Design the roof and side walls of a cloth pouch that stands on the pad of an air splint between two fingers. A bladder inside spreads the fingers. Separate panels close the ends.

- Datum: the point where the middle lines of the two fingers cross. From there they part at 20°. Fingers are about 20 mm wide.
- The pouch starts 94 mm from the datum. The pad's edge is 210 mm from it.
- At 40 kPa each finger must be pushed with at least 6 N, some 27 mm beyond the pouch's start.
- The end panels lean in from upright, by 20° near the datum and 35° at the far end, and by 50° and 55° higher up.
- The push should bear along the finger and not at one point.
- Bladders are changed on the ward without tools or unpicking.
- Sewn on flat-bed machines, wiped daily, 1,800 a year.

To bear evenly, the pouch's flanks must run parallel to the fingers. Inside it widens from 11 to 46 mm over 100 mm, an angle of 19.9° for the fingers' 20°. That leaves about 10 mm from each flank to the finger's middle line all the way, half a finger's width.

Over the same 100 mm its section rises from 17 to 31 mm, but the leaning ends cut the crown off at 18.5 and 27.5 mm. At the loaded spot it is about 21 mm high, so a contact patch of 10 x 18 mm is a safe count: 0.04 x 180 = 7.2 N.

The panel is 0.5 mm coated nylon, which wipes clean, laser-cut flat in one piece. Its 8 mm feet turn outward on the pad, where a flat-bed machine reaches them. The ends follow the slopes of the end panels.

Along the crown runs a slit of 38 x 3 mm for a zip, sewn in before the panel is arched. The bladder is rolled up and goes in there.

CAD program (CadQuery, mm):

```python
"""Finger pouch. The origin is on the pad at the pouch's start, 94 from where the fingers' middle lines cross; x runs toward the fingertips, z up from the pad.
The tables and functions also serve the splint's other pouches. The pleat joins two of those, Forearm and Palm, at the wrist."""

import math
import cadquery as cq


def sin(degrees):
    return math.sin(math.radians(degrees))


def cos(degrees):
    return math.cos(math.radians(degrees))


def tan(degrees):
    return math.tan(math.radians(degrees))


PAD_T = 3
DART_X = 4
CLOTH_T, SEAM = 0.5, 6  # coated nylon, and the allowance that each panel has beyond a seam
LAP, FOOT_W = 2 * SEAM, SEAM + 2  # a lapped seam is stitched along its middle, a foot 2 from its wall
FOOT_BEND = 1
KNEE_R = 8
END_LEANS = [(20, 50), (35, 55)]  # heel and nose lean in, and above their knee further in
SLIT_W = 3
SLIT_ENDS = (LAP, SEAM)
LONG = (24.5, 43, 19.5)
LONG_TUCK = 20
WRIST_STRETCH, PLEAT_NOTCH = 40, 3
PLEAT, FOREARM = ([size - layers * CLOTH_T for size in LONG] for layers in (1, 2))
POUCHES = {  # near and far end, inside: x, half width, height, radius of the shoulders; then the walls' outward lean
    "Forearm": ((-202, *FOREARM), (DART_X, *FOREARM), LONG_TUCK),
    "Pleat": ((DART_X, *PLEAT), (DART_X, *PLEAT), LONG_TUCK),
    "Palm": ((DART_X, *LONG), (229, *LONG), LONG_TUCK),
    "Short": ((0, 6.5, 23, 3.5), (138, 28.5, 38, 22), 8),
    "Finger": ((0, 5.5, 17, 3), (100, 23, 31, 17), 10),
    "Thumb": ((0, 14.5, 27, 10), (118, 21.5, 41, 16), 10),
}
ZIPS = {"Forearm": (110, -52), "Palm": (86, 183), "Short": (86, 100), "Finger": (56, 67), "Thumb": (56, 80)}  # length, and x of the slider when shut
HEEL, NOSE = 0, 1


def section_at(kind, x):
    """Half width, height and shoulder radius of a pouch's inside."""
    near, far, _ = POUCHES[kind]
    return [u + (v - u) * (x - near[0]) / (far[0] - near[0] or 1) for u, v in zip(near[1:], far[1:])]


def section_corners(kind, x, chords, inset=0, lift=0):
    """Half a section, so far inside the cloth: the wall's foot, so far over the pad, and points round the shoulder."""
    (half, high, radius), tuck = section_at(kind, x), POUCHES[kind][2]
    turns = [(90 + tuck) * k / chords - tuck for k in range(chords + 1)]
    shoulder = [cq.Vector(x, half - radius, high - radius) + cq.Vector(0, cos(turn), sin(turn)) * (radius - inset) for turn in turns]
    return [shoulder[0] - cq.Vector(0, tan(tuck), 1) * (shoulder[0].z - lift), *shoulder]


def end_corners(kind, end, inset, lift):
    """Half the rim of a heel or nose, from its foot to the crown; the way into the pouch at each corner; and which corner is its knee."""
    (x, *_, radius), way, leans = POUCHES[kind][end], 1 - 2 * end, END_LEANS[end]
    chords = 1 + min(int(radius // SEAM), 2)
    knee, corners, runs = 1 + chords // 2, [], []
    through = cq.Vector(x + way * inset / cos(leans[0]), 0, 0)
    for k, (near, far) in enumerate(zip(*[section_corners(kind, at, chords, inset, lift) for at in (x, x + way)])):
        inward = cq.Vector(way * cos(leans[k > knee]), 0, -sin(leans[k > knee]))
        runs.append((far - near).normalized())
        corners.append(near + runs[k] * ((through - near).dot(inward) / runs[k].dot(inward)))
        through = corners[k] if k == knee else through
    return corners, runs, knee


def side_view(kind):
    """All that lies between an arch's ends. At the pleat each layer has its allowance beyond the seam."""
    lines, knees = [], []
    for end, way in ((HEEL, 1), (NOSE, -1)):
        if POUCHES[kind][end][0] == DART_X:
            lean = WRIST_STRETCH / 4
            lines.append([cq.Vector(DART_X - way * SEAM / cos(lean), 0, -PAD_T / 2) + cq.Vector(-way * sin(lean), 0, cos(lean)) * up for up in (0, 2 * LONG[1])])
        else:
            corners, _, knee = end_corners(kind, end, 0, 0)
            knees.append(corners[knee])
            lines.append([corners[0] * 1.1 - corners[knee] * 0.1, corners[knee], corners[-1] * 1.1 - corners[knee] * 0.1])
    outline = [(corner.x, corner.z) for corner in lines[NOSE] + lines[HEEL][::-1]]
    prism = cq.Workplane("XZ").polyline(outline).close().extrude(2 * LONG[0], both=True)
    for corner in knees:
        prism = prism.edges(cq.selectors.NearestToPointSelector((corner.x, 0, corner.z))).fillet(KNEE_R)
    return prism


def arch_ends(kind):
    """A little beyond each end."""
    return [x + way * (2 * LAP if x == DART_X else 1) for (x, *_), way in zip(POUCHES[kind][:2], (-1, 1))]


def arch_section(kind, x):
    """From the edge of one foot, over the crown, to the edge of the other."""
    foot, *shoulder = section_corners(kind, x, 2)
    radius, tuck = FOOT_BEND + CLOTH_T, POUCHES[kind][2]
    centre = foot + cq.Vector(0, radius * tan(45 + tuck / 2), radius)
    bend = [centre - cq.Vector(0, sin(turn), cos(turn)) * radius for turn in (0, 45, 90 + tuck)]
    half = [(corner.y, corner.z) for corner in (foot + cq.Vector(0, FOOT_W, 0), *bend, *shoulder)]
    across = [(-y, z) for y, z in reversed(half)]
    return (
        cq.Workplane("YZ", origin=(x, 0, 0))
        .moveTo(*half[0])
        .lineTo(*half[1])
        .threePointArc(half[2], half[3])
        .lineTo(*half[4])
        .threePointArc(half[5], half[6])
        .lineTo(*across[0])
        .threePointArc(across[1], across[2])
        .lineTo(*across[3])
        .threePointArc(across[4], across[5])
        .lineTo(*across[6])
        .wire()
        .val()
    )


def arch_skin(kind):
    """The inside of a pouch's arch."""
    within = side_view(kind)
    if kind in ZIPS:
        length = ZIPS[kind][0]
        within = within.cut(
            cq.Workplane(zip_place(kind))
            .center((SLIT_ENDS[0] - SLIT_ENDS[1] - length) / 2, 0)
            .slot2D(length - sum(SLIT_ENDS), SLIT_W)
            .extrude(4 * CLOTH_T, both=True)
        )
    if kind in ("Forearm", "Palm"):  # notched over the pleat's feet
        within = within.cut(cq.Workplane("XY", origin=(DART_X, 0, 0)).box(LAP + PLEAT_NOTCH, 4 * LONG[0], 2 * PLEAT_NOTCH))
    arch = cq.Face.makeRuledSurface(*[arch_section(kind, x) for x in arch_ends(kind)])
    return cq.Shell.makeShell([piece for face in arch.Faces() for piece in face.intersect(within.val()).Faces()])


def arch_panel(kind):
    skin = arch_skin(kind)
    crown = max(skin.Faces(), key=lambda face: face.Center().z)
    panel = cq.Face.thicken(skin, math.copysign(CLOTH_T, crown.normalAt().z))
    return cq.Workplane(obj=panel)


def zip_place(kind):
    """On the pouch's ridge, at the zip's shut end."""
    length, x = ZIPS[kind]
    near, far = (cq.Vector(u, 0, section_at(kind, u)[1]) for u in (x - length, x))
    along = (far - near).normalized()
    normal = along.cross(cq.Vector(0, 1, 0))
    return cq.Plane(far + normal * CLOTH_T, along, normal)


result = arch_panel("Finger")
```
